Glue strings and fingers must stay out of the belt and rail of a robot's vertical unit, so its front gets a fixed cover. It bridges two end caps whose inner faces are 288 mm apart; the upper cap is 10 mm thick, the lower 8. Each has two M3 threads in its front edge, 14.5 mm either side of the middle and half-way up its thickness. A slide plate travels up and down only 5 mm ahead of the caps' front edges, and its two supports pass 41 mm each side of the middle. Behind, 10 mm are free before moving parts. The unit's side walls begin 23 mm behind the caps' front edges; the carriage that bears the supports, 8 mm thick, runs through the slots that this leaves. Reckon with a 20 N finger push. The yearly need is 300.

Everything here happens in a 5 mm gap, so the cover is a flat sheet with flush screws. At 80 mm wide it leaves 1 mm to each passing support. At 307 mm long it covers both caps.

The M3 countersink is 1.66 mm deep, more than a 1.5 mm sheet has. I take 3.04 mm of 5052: the heads lie flush, and 2 mm remain to the slide plate.

The caps are its only supports, 297 mm apart between screws. A push of 20 N in the middle bends it 20 × 297³ / (48 × 70,000 × 187) = 0.8 mm inward, where 10 mm are free.

The sheet shuts the front only. Along each side it leaves a slot 23 mm wide, through which a finger or a glue string would get to belt and rail. The carriage must pass there, so sheet can't close it. Against strings, I put a self-adhesive brush strip behind each long edge, 9 mm wide and 25 mm high, so that its bristles reach 2 mm past the side wall's edge. Its backing, at most 2 mm thick, leaves 8 mm to the carriage: room for the bristles to lie over as that passes, and far more than the cover's 0.8 mm of bend. The strip is 286 mm long and sits 10.5 mm from both ends of the cover, so it clears the caps whichever end is up.

Bristles don't stop a finger. I ask the robot's designer for an enclosure round the whole robot, whose door switch stops the drives. Without it, fingers can still reach belt and rail from the sides.

The outline is laser-cut, and the four holes are drilled and countersunk afterwards. The brush strips go on last, on degreased metal. For work on belt and rail the slide plate comes off first, then the cover by its four screws.

CAD program (CadQuery, mm):

```python
"""Z cover."""

import cadquery as cq

THICK = 3.04
CLEAR = {3: 3.4, 4: 4.5, 5: 5.5, 6: 6.6}
FLAT_HEAD = 6.72  # ISO 10642 M3
Z_BOTTOM = 287
Z_TOP = 575
Z_TOP_T = 10
Z_BOTTOM_T = 8
Z_COVER_W = 80
Z_COVER_SCREW = 14.5
SIDES = (-1, 1)

Z_COVER_SCREWS = [(s * Z_COVER_SCREW, z) for s in SIDES for z in (-Z_BOTTOM_T / 2, Z_TOP - Z_BOTTOM + Z_TOP_T / 2)]

low, high = -Z_BOTTOM_T - 1, Z_TOP - Z_BOTTOM + Z_TOP_T

# Behind each long edge goes a self-adhesive brush strip, 9 wide, 25 high and 286 long, 10.5 from both ends; it isn't drawn
cover = (
    cq.Workplane("XZ")
    .center(0, (low + high) / 2)
    .rect(Z_COVER_W, high - low)
    .extrude(THICK)
    .edges("|Y")
    .fillet(1)
    .faces("<Y")
    .workplane(origin=(0, 0, 0))
    .pushPoints(Z_COVER_SCREWS)
    .cskHole(CLEAR[3], FLAT_HEAD, 90)
)

result = cover
```
